Three identical gears in a row pass the drive up the arm of a push-along toy, which makes 300,000 a year. Each turns on a fixed 2 mm steel pin between two 5 mm bosses whose faces stand 2.4 mm either side of its mid-plane, and together they must span from a 12-tooth gear to a 24-tooth gear, both of module 0.75 and 20°, with pin spacings of 9.75, 10.5, 10.5 and 14.25 mm. They run at up to 300 rpm either way, with 12 N at each mesh, lightly greased and shut off from dust.

A spacing of 10.5 mm between equal gears of module 0.75 gives 14 teeth, and the end spacings agree. Acetal is my choice because it runs on a steel pin without a bush; moulding forms teeth and bore together, so they stay concentric.

With the gears in line, both mesh forces push the same way, so the pin carries 24 N. Over 2 × 4.4 mm that is 2.7 MPa, which a plain 2.2 mm bore bears easily. The teeth are 4 mm wide and see about 15 MPa.

A 4.5 mm hub stands 0.2 mm proud of the teeth on each side, so only this small ring rubs on the bosses. At 4.4 mm long it leaves 0.4 mm of end float in all. The bore has a lead-in on one side, for threading it over the pin.

CAD program (CadQuery, mm):

```python
"""Idler."""

import math
import cadquery as cq

PLAY = 0.2
MODULE, PRESSURE_ANGLE, BACKLASH, FACE, ROOT_R = 0.75, 20, 0.15, 4, 0.25
IDLER_TEETH = 14
IDLER_W = 4.4
IDLER_BOSS_D = 5
IDLER_PIN_D = 2
LEAD_IN = 0.3


def polar(r, angle):
    return (r * math.cos(math.radians(angle)), r * math.sin(math.radians(angle)))


def toothed(count):
    """An involute wheel, with a tooth on +x."""
    pitch, angle = MODULE * count / 2, math.radians(PRESSURE_ANGLE)
    base, tip, root = pitch * math.cos(angle), pitch + MODULE, pitch - 1.25 * MODULE

    def half(r):
        roll = math.acos(min(base / r, 1))
        return math.degrees((math.pi * MODULE - BACKLASH) / 4 / pitch + math.tan(angle) - angle - math.tan(roll) + roll)

    radii = [base + (tip - base) * f for f in (0, 0.2, 0.55, 1)]
    step = 360 / count
    outline = cq.Workplane("XY", origin=(0, 0, -FACE / 2)).moveTo(*polar(root, -half(base)))
    for k in range(count):
        mid = step * k
        rising = [polar(r, mid - half(r)) for r in radii]
        falling = [polar(r, mid + half(r)) for r in reversed(radii)]
        outline = (
            outline.lineTo(*rising[0])
            .spline(rising[1:], includeCurrent=True)
            .threePointArc(polar(tip, mid), falling[0])
            .spline(falling[1:], includeCurrent=True)
            .lineTo(*polar(root, mid + half(base)))
            .threePointArc(polar(root, mid + step / 2), polar(root, mid + step - half(base)))
        )
    return (
        outline.close()
        .extrude(FACE)
        .edges("|Z")
        .filter(lambda e: math.hypot(e.Center().x, e.Center().y) < root + 0.01)
        .fillet(ROOT_R)
    )


boss = cq.Workplane("XY").circle((IDLER_BOSS_D - 0.5) / 2).extrude(IDLER_W / 2, both=True)

# A hole with a chamfer at its mouth
result = (
    toothed(IDLER_TEETH)
    .union(boss)
    .faces(">Z")
    .workplane(origin=(0, 0, 0))
    .hole(IDLER_PIN_D + PLAY)
    .faces(">Z")
    .edges(cq.selectors.RadiusNthSelector(0))
    .chamfer(LEAD_IN)
)
```
